- Hard point in the underside of a foam stabiliser, where two screws hold it on the fin.
- Datum: midway between the screws, on the seat's top face.
- Screws: M3, 14 mm ahead of and behind the datum.
- Around each screw the seat's nut stands up as a barrel, 4.2 mm across and 1.8 mm high. These barrels locate the stabiliser.
- The seat is 12 mm wide.
- Above the part, each screw head bears on a spacer 7 mm across and 6 mm long. A 3 x 3 mm spar crosses over it at the datum.
- The stabiliser is 8.5 mm thick here.
- Worst load: 5 N on one half of the stabiliser, 75 mm out, so 375 N mm in roll.
- 3,000 needed each year; it comes off for repairs.

Screws clamped on foam would sink in and work loose. Here the heads press through the spacers on this plate, and the plate on the seat, so the foam isn't squeezed.

The width follows from the rolling load. On a plate 42 mm long and 20 mm wide, 375 N mm presses the foam with 0.13 MPa at the edge. At the seat's own 12 mm it would be 0.37 MPa, which dents this foam.

The holes are 4.5 mm for the 4.2 mm barrels, close enough to set the stabiliser straight each time it goes back. At 2 mm the plate is 0.2 mm thicker than the barrels are high, so these don't touch the spacers. Plywood can vary by as much, and on a thin seat the barrels stand higher, so gauge the sheets for both and use none under 1.95 mm: otherwise the screws clamp the barrels and leave the plate loose. It reaches 7 mm past each screw. I cut it by laser from plywood, which glues to foam and spar alike, and round the corners to 3 mm to suit a moulded pocket.

The model, in build123d:

```python
"""Stabiliser plate. y runs aft from the airplane's nose, so the brief's datum is at y = 714; z = 0 is the seat's top face."""

from build123d import *

PLY = 2.0
STAB_SCREWS = (700, 728)
STAB_PLATE_W, STAB_PLATE_END = 20, 7  # its ends lie this far beyond the screws
TEE_HOLE = 4.5
STAB_PLATE_Y = (STAB_SCREWS[0] - STAB_PLATE_END, STAB_SCREWS[1] + STAB_PLATE_END)


def tail_plate(width, front, back, radius):
    with BuildPart() as plate:
        with BuildSketch():
            with Locations((0, (front + back) / 2)):
                RectangleRounded(width, back - front, radius)
            with Locations(*((0, y) for y in STAB_SCREWS)):
                Circle(TEE_HOLE / 2, mode=Mode.SUBTRACT)
        extrude(amount=PLY)
    return plate.part


result = tail_plate(STAB_PLATE_W, *STAB_PLATE_Y, 3)
```
